Job: carry the upper half of a ball launcher and, inside, guide a rising queue of 40 to 40.6 mm balls on a 44 mm way.

Datum: the column's axis, z = 0 at its foot.
- Foot: stands on a 3 mm steel sheet with a 44 mm opening. Four M4 x 12 screws come up through it on a 26 mm radius at 45, 135, 225 and 315 degrees.
- Head: at z = 372 a platform with a 3 mm floor sits on it, with the same four screws from above. Its socket, 60.4 mm wide, reaches 10 mm down round the column.
- A collar with a 60.2 mm bore slides on; its two 2.9 mm tapping screws enter at z = 328, at 250 and 290 degrees.

Leaning on the machine bends the foot with at most 35 N m; beyond that the machine tips. The column is in plain view. We build 1,500 machines a year, with one column each.

The neighbours fix the outside at 60 mm and the ball's way at 44. A plain tube with an 8 mm wall would fill the difference with metal. An extruded section does it with a 2 mm wall and six ribs that reach in to radius 22.

Four ribs carry 3.3 mm ports along their whole length. Sawn to 372 mm, the piece only needs two pilot holes for the collar and M4 threads 12 mm deep at both ends; the screws use 9. The other two ribs stand at 250 and 290 degrees, where the collar's tapping screws need more than 2 mm to bite.

An extruder's usual limits at 60 mm are about 0.4 mm either way, and a column of 60.4 would not enter the collar's 60.2 mm bore. The order for the die therefore limits the outside to 59.6 to 60.0 mm on any diameter, half the usual band. The collar then has 0.2 to 0.6 mm of play, which its two screws take up.

Between ribs 90 degrees apart a 40 mm ball can move 3 mm off the axis, so neighbours in the queue stagger by 6 mm at most. That is asin(6 / 40) = 9 degrees, and the push stays nearly straight.

The 60/56 ring alone has a section modulus of 5,100 mm³: 35 N m gives 7 MPa.

CAD program (build123d, mm):

```python
"""Column."""

import math
from build123d import *

PASSAGE = 44  # the ball's way, for ITTF balls of 40 to 40.6
PILOT = 2.3
BASE_Z1 = 316
COLUMN_D, COLUMN_TOP, COLUMN_PORT_R, COLUMN_TAP = 60, 688, 26, 12  # outside limited to 59.6 to 60.0, so that it enters the collar
COLUMN_PORTS = [(COLUMN_PORT_R * math.cos(math.radians(a)), COLUMN_PORT_R * math.sin(math.radians(a))) for a in range(45, 360, 90)]
COLLAR_SCREW_Z = 644
COLLAR_SCREWS = (250, 290)


def polar(radius, angle, x=0, y=0):
    return x + radius * math.cos(math.radians(angle)), y + radius * math.sin(math.radians(angle))


def disc(d, x=0, y=0):
    return Face(Wire.make_circle(d / 2, Plane((x, y, 0))))


def prism(sketch, z0, z1, draft=0, edge=0):
    """The sketch at z0, drawn to z1; draft narrows it that way, and edge rounds its far end."""
    solid = Solid.extrude(sketch, Vector(0, 0, abs(z1 - z0)))
    if draft:
        solid = solid.draft([side for side in solid.faces() if abs(side.normal_at().Z) < 0.5], Plane.XY, draft)
    if edge:
        solid = solid.fillet(edge, solid.faces().sort_by(Axis.Z)[-1].edges())
    return (solid if z1 > z0 else solid.mirror(Plane.XY)).moved(Pos(0, 0, z0))


def pad(sketch, z0, z1, draft=0, edge=0, on=Plane.XY):
    add([on * prism(s, z0, z1, draft, edge) for s in (sketch if isinstance(sketch, list) else [sketch])])


def pocket(sketch, z0, z1, draft=0, edge=0, on=Plane.XY):
    add([on * prism(s, z0, z1, draft, edge) for s in (sketch if isinstance(sketch, list) else [sketch])], mode=Mode.SUBTRACT)


def discs(d, spots):
    return [disc(d, *spot) for spot in spots]


def radial(angle, z=0):
    """A plane on the z axis whose normal points outward at that angle."""
    return Plane((0, 0, z), x_dir=(0, 0, 1), z_dir=(*polar(1, angle), 0))


def column_section():
    """An extrusion with six ribs that guide the ball: four hold screw ports, and two take the collar's screws."""
    bore = disc(COLUMN_D - 4).cut(*discs(2 * (COLUMN_PORT_R - PASSAGE / 2), [*COLUMN_PORTS, *[polar(COLUMN_PORT_R, a) for a in COLLAR_SCREWS]])).faces()[0]
    bore = bore.fillet_2d(1, [v for v in bore.vertices() if abs(v.Y) > 1])
    return Face(disc(COLUMN_D).outer_wire(), [bore.outer_wire(), *[hole.outer_wire() for hole in discs(3.3, COLUMN_PORTS)]])


length = COLUMN_TOP - BASE_Z1
with BuildPart() as column:
    pad(column_section(), 0, length)
    pocket(discs(4, COLUMN_PORTS), 0, COLUMN_TAP)
    pocket(discs(4, COLUMN_PORTS), length, length - COLUMN_TAP)
    for angle in COLLAR_SCREWS:
        pocket(disc(PILOT), 0, COLUMN_D, on=radial(angle, COLLAR_SCREW_Z - BASE_Z1))

result = column.part
```
